We need a shaft that carries a robot joint's output angle back to an encoder and guides the cables through the joint. Positions are from the joint's seam. At the front it is held in the 10 mm bore of an output flange, from 5.7 mm ahead of the seam to 1.8 mm behind. It then runs inside a motor shaft with an 11 mm bore, which turns at up to 3,000 rpm while this one makes 30. A 10 x 15 x 3 mm bearing steadies it 64.3 to 67.3 mm behind the seam. The encoder ring, with a 9.5 mm H6 bore and 1.5 mm thick, must stand at 67.5 to 69 mm, and a circuit board follows at 70.5 mm. The cables' plugs need an 8 mm hole. It carries almost no torque. Each arm has two, so 2,000 a year.

With 8 mm needed inside and 11 mm available outside, this can only be a thin tube: 10 mm outside and 8.2 mm inside. That leaves 0.5 mm to the fast motor shaft and a wall of 0.9 mm, ample for a part that turns only an encoder ring.

Drawn 304 stainless tube gives the bore ready-made. It is sawn to 74.7 mm, and only the outside is ground, in three steps. The front 7.5 mm is 10.03 mm across, a press fit in the flange. The long middle is 9.99 mm, so the steady bearing slides on. The last 1.5 mm is 9.52 mm, which grips the encoder ring by 0.02 mm and forms a small shoulder that sets the ring's position. Because the steps fall toward the rear, bearing and ring both go on from that end. The smooth bore has no step to catch a plug.

The part in FreeCAD (millimetres):

```python
"""Large output shaft."""

import FreeCAD as App
import Part
from FreeCAD import Vector

PRESS_FIT = 0.01
DRIVE_FIT = 0.03
RING_FIT = 0.02  # an encoder ring's H6 hub on its ground seat
GAP = 0.2
SPIGOT = 10.5
PILOT_L = 2
WEB = 5.5
BEARING_W = 5
STATOR_STEP = 1.5
TUBE_D, TUBE_BORE, RING_SEAT, RING = 10, 8.2, 9.5, 1.5  # hollow output shaft, and the encoder ring on its end
SPACER, SENSE_GAP = 4, 1.5  # from the drive board to the brake and to the encoder rings

gear_end = 25  # seam to the back of the gear
stack = 22  # stator's length
brake = 11.5  # brake's length

gear_z = -gear_end - 1
wall_z = gear_z - 0.5 - stack - STATOR_STEP
brake_z = wall_z - BEARING_W
spacer_z = brake_z - brake
board_z = spacer_z - SPACER


def disc(d, z0, z1):
    return Part.makeCylinder(d / 2, z1 - z0, Vector(0, 0, z0))


def tube_steps():
    """Diameter and ends of the output shaft's seats: for the encoder ring, for the steady bearing, and in the flange."""
    rear = board_z + SENSE_GAP
    return (RING_SEAT + RING_FIT, rear, rear + RING), (TUBE_D - PRESS_FIT, rear + RING, GAP - PILOT_L), (TUBE_D + DRIVE_FIT, GAP - PILOT_L, GAP + WEB)


def make_output_shaft():
    """Brings the output's angle back to the drive board and keeps the harness off the motor shaft."""
    steps = [disc(d, z0, z1) for d, z0, z1 in tube_steps()]
    part = steps[0].multiFuse(steps[1:])
    return part.cut(disc(TUBE_BORE, board_z, SPIGOT)).removeSplitter()


result = make_output_shaft()
Part.show(result)
```
